- End stop for the nut of a camera lift's lead screw, at the raised end of its travel.
- It sits loose on the screw's 10 mm ground land, between the end of the 12 mm thread and a bearing block's front face, 10.7 mm further on. The screw turns inside it.
- Bearing block: the face has a 16 mm seal in its middle with a lead-in out to 16.8 mm. The seal lies flush with the face and must not be touched.
- Nut: flat brass face, 21.8 mm wide, round the 12 mm thread.
- Links pass on both sides, 23 mm apart.
- Stop load: up to 600 N if the motor drives on to its limit.
- Wet, gritty, no regular greasing.
- 150 a year.

The nut must not run onto the seal, yet the ring has to sit beside a ground shaft without scoring it. Acetal runs dry against steel and doesn't swell much in water, so I turn it from rod.

The bore is 10.2 mm: free on the land, but too small to pass the 12 mm thread, so the ring can't be lost. The outside is 19 mm, which reaches past the seal and its lead-in. What bears on the block is the ring from 16.8 to 19 mm, 62 mm². At 600 N that makes about 10 MPa, well within acetal. For this reason the end toward the block keeps its full width, and only the nut's end is chamfered.

If that end were flat right in to the bore, it would lie on the flush seal with no clearance at all. So it has a recess 16.8 mm across and 0.5 mm deep, and only the 62 mm² outside it touch the block.

The length is the full 10.7 mm between thread and block. It must be turned to the minus side, or the thread's end would rub.

CAD program (CadQuery, mm):

```python
"""Stop ring. Captive behind the thread; the nut presses it onto the bearing block's face. Z runs from the nut's end to the block's end, which is recessed over the seal."""

import math
import cadquery as cq

LEAD_IN, BREAK = 0.4, 0.3
HOUSING_Y = 79
BLOCK_L = 19
LIFT_SEAL = (10, 16, 4)
STOP_RING_D = 19
NUT_REAR = 10
NUT_PIN_DROP = 7.5
LIFT_ANGLE = 55.5
LINK_L = 120
REAR_PIVOT = (56, 23.5)
CROSS_PIN = (83, 10.5)


def nut_y(angle):
    """Where the push links' lower pivot lies when the arms stand at this angle."""
    c, s = math.cos(math.radians(angle)), math.sin(math.radians(angle))
    along, across = CROSS_PIN
    pin_y = HOUSING_Y + REAR_PIVOT[0] - along * c + across * s
    pin_z = REAR_PIVOT[1] + along * s + across * c
    return pin_y - math.sqrt(LINK_L**2 - (pin_z + NUT_PIN_DROP) ** 2)


THREAD_END = round(nut_y(LIFT_ANGLE) + NUT_REAR - HOUSING_Y + 0.1, 1)


def section(*points):
    """Half section of a round piece about Z, from (diameter, z) points."""
    return cq.Workplane("XZ").polyline([(d / 2, z) for d, z in points]).close()


bore, length = LIFT_SEAL[0] + 0.2, -BLOCK_L - THREAD_END
recess, recess_depth = LIFT_SEAL[1] + 2 * LEAD_IN, 0.5  # keeps the ring off the seal, out to the end of its lead-in
stop = section(
    (bore + 0.6, 0),
    (STOP_RING_D - 1, 0),
    (STOP_RING_D, 0.5),
    (STOP_RING_D, length),
    (recess, length),
    (recess, length - recess_depth),
    (bore, length - recess_depth),
    (bore, BREAK),
).revolve(360, (0, 0), (0, 1))

result = stop
```
